One small part, 50 a year, has two jobs at the nose of a robot: it carries the front camera and gives the removable front cover its upper fixing.

Heights count from the top of the plate that it stands on; y runs rearward from the robot's middle. That plate ends at y = −255 and has M4 threads at x = ±20, y = −244. The camera (56 × 22 × 37 mm, 50 g) has two M3 threads in its foot at x = ±18, y = −271. Its lens sits 25 mm above the foot and must look out 27 mm above the plate. The cover's boss ends at y = −288 and brings an M3 screw from the front at x = 0, 25 mm below the plate's top. Nobody can reach behind it with a spanner. Allow a 50 N push there. The cover's hood begins 39 mm below.

The lens height leaves exactly 2 mm under the camera, and that sets the sheet: 2 mm 5052, laser-cut and bent once.

The flat part is 60 mm wide and overhangs the plate's front edge, so the camera's two screws go in from below. At y = −288 the sheet turns down into a tab for the cover. The tab ends 33 mm below the plate's top, 8 mm past the screw and 6 mm above the hood.

A 50 N push at the screw bends the tab with about 1.2 N m. Over its full width that is 30 MPa and about 0.5 mm of movement, most of it from the overhanging flat part. Since the back can't be reached, the tab has a 4.2 mm hole for a pressed-in M3 nut. The free corners are rounded to 5 mm, away from fingers and cables.

CAD program (CadQuery, mm):

```python
"""Camera bracket."""

import cadquery as cq

CLEARANCE = {2.5: 2.7, 3: 3.4, 4: 4.5, 5: 5.5, 6: 6.6}
CLINCH = {3: (4.2, 6.3, 1.5), 5: (6.4, 8.7, 2)}  # shank, body, height
FASCIA_SCREW_Z = 155
PLATE_T, EAR_R = 4, 5  # EAR_R: the free corners of the bent brackets
INNER_Z = 176
INNER_TOP = INNER_Z + PLATE_T
CAMERA_Y = -271
CAMERA_FEET = [(x, CAMERA_Y) for x in (-18, 18)]
CAMERA_BRACKET_T, CAMERA_BRACKET_W, CAMERA_TAB_Y, CAMERA_TAB_EDGE, CAMERA_TAIL_Y = 2, 60, -288, 8, -234
CAMERA_BRACKET_SCREWS = [(x, -244) for x in (-20, 20)]


t, screw_z = CAMERA_BRACKET_T, FASCIA_SCREW_Z - INNER_TOP
tab_end = screw_z - CAMERA_TAB_EDGE

# The sheet is bent square with an inside radius of one thickness.
bracket = (
    cq.Workplane("YZ")
    .moveTo(CAMERA_TAIL_Y, 0)
    .lineTo(CAMERA_TAB_Y + 2 * t, 0)
    .tangentArcPoint((CAMERA_TAB_Y + t, -t), relative=False)
    .lineTo(CAMERA_TAB_Y + t, tab_end)
    .lineTo(CAMERA_TAB_Y, tab_end)
    .lineTo(CAMERA_TAB_Y, -t)
    .tangentArcPoint((CAMERA_TAB_Y + 2 * t, t), relative=False)
    .lineTo(CAMERA_TAIL_Y, t)
    .close()
    .extrude(CAMERA_BRACKET_W / 2, both=True)
    .edges("(|Z and >Y) or (|Y and <Z)")
    .fillet(EAR_R)
)

for d, places in [(CLEARANCE[3], CAMERA_FEET), (CLEARANCE[4], CAMERA_BRACKET_SCREWS)]:
    bracket = bracket.faces(">Z").workplane(origin=(0, 0, 0)).pushPoints(places).hole(d)

result = bracket.faces("<Y").workplane(origin=(0, 0, screw_z)).hole(CLINCH[3][0])
```
